A multirotor drone has two motors at each corner of a frame of 15 mm square tube, one above and one below. This part joins the two tubes underneath and carries the lower motor. Datum: the motor axis, with x and y along the tubes.

- Tubes leave at right angles along +x and +y; their ends are 23 mm from the axis.
- M3 bolts pass down through each tube at 34 and 53 mm, and are tightened from above only.
- Motor foot, below: four M3 on a 25 mm circle, lying on the x and y axes. An 11 mm shaft clip at its centre must stay free.
- A matching part lies on top of the tubes, 15 mm away. An M3 spacer, 5.5 mm across flats, joins the two at (-23.5, -23.5).
- Load: 28 N upward thrust and 0.6 N m torque.
- Outdoors, dry. 20 a year.

The job is to carry a motor that hangs outside both tube ends, so I make one flat plate with an arm along each tube and a web across the inside corner. It is routed from 2 mm phenolic laminate, which needs no tooling for 20 a year.

Thrust bends the plate about a line joining the tube ends, 16 mm from the axis. The plate is 54 mm wide there: 28 N × 16 mm / (54 × 2² / 6) = about 12 MPa, which the laminate bears.

The arms are as wide as the tube and run to 59 mm, 6 mm past the outer bolt. Their four holes are 4.2 mm, for pressed nuts, so one key from above tightens the corner. A 35 mm round pad backs the motor foot, with a 12 mm hole to free the shaft clip. An 8 mm wide tab reaches the spacer, which ties the two plates together on the side where there is no tube.

The part in CadQuery (millimetres):

```python
"""Lower motor plate."""

import math

import cadquery as cq

BOTH = (-1, 1)
M3_CLEAR = 3.2
PRESS_NUT_HOLE = 4.2
PLATE, PLATE_CORNER = 2, 2
TUBE = 15
CORNER_BOLTS, CORNER_ARM, CORNER_WEB, CORNER_TAB, MOTOR_PAD_D = (34, 53), 59, 38, 23.5, 35
MOTOR_PCD = 25


def discs(points, d):
    return cq.Workplane("XY").pushPoints(points).circle(d / 2).extrude(PLATE)


CENTRE = [(0, 0)]
MOTOR_HOLES = [(s * MOTOR_PCD / 2, 0) for s in BOTH] + [(0, s * MOTOR_PCD / 2) for s in BOTH]
CORNER_HOLES = [(d, 0) for d in CORNER_BOLTS] + [(0, d) for d in CORNER_BOLTS]
bolt_hole = PRESS_NUT_HOLE

h = TUBE / 2
tab = (
    cq.Workplane("XY")
    .pushPoints([(-CORNER_TAB / 2, -CORNER_TAB / 2)])
    .slot2D(CORNER_TAB * math.sqrt(2) + 8, 8, 45)
    .extrude(PLATE)
)
plate = (
    cq.Workplane("XY")
    .polyline([(-h, -h), (CORNER_ARM, -h), (CORNER_ARM, h), (CORNER_WEB, h), (h, CORNER_WEB), (h, CORNER_ARM), (-h, CORNER_ARM)])
    .close()
    .extrude(PLATE)
    .union(discs(CENTRE, MOTOR_PAD_D))
    .union(tab)
    .edges("|Z")
    .filter(lambda e: e.Center().x + e.Center().y > -1.5 * CORNER_TAB)
    .fillet(PLATE_CORNER)
    .cut(discs(CENTRE, 12))  # relief for the shaft's clip
    .cut(discs([*MOTOR_HOLES, (-CORNER_TAB, -CORNER_TAB)], M3_CLEAR))
    .cut(discs(CORNER_HOLES, bolt_hole))
)

result = plate
```
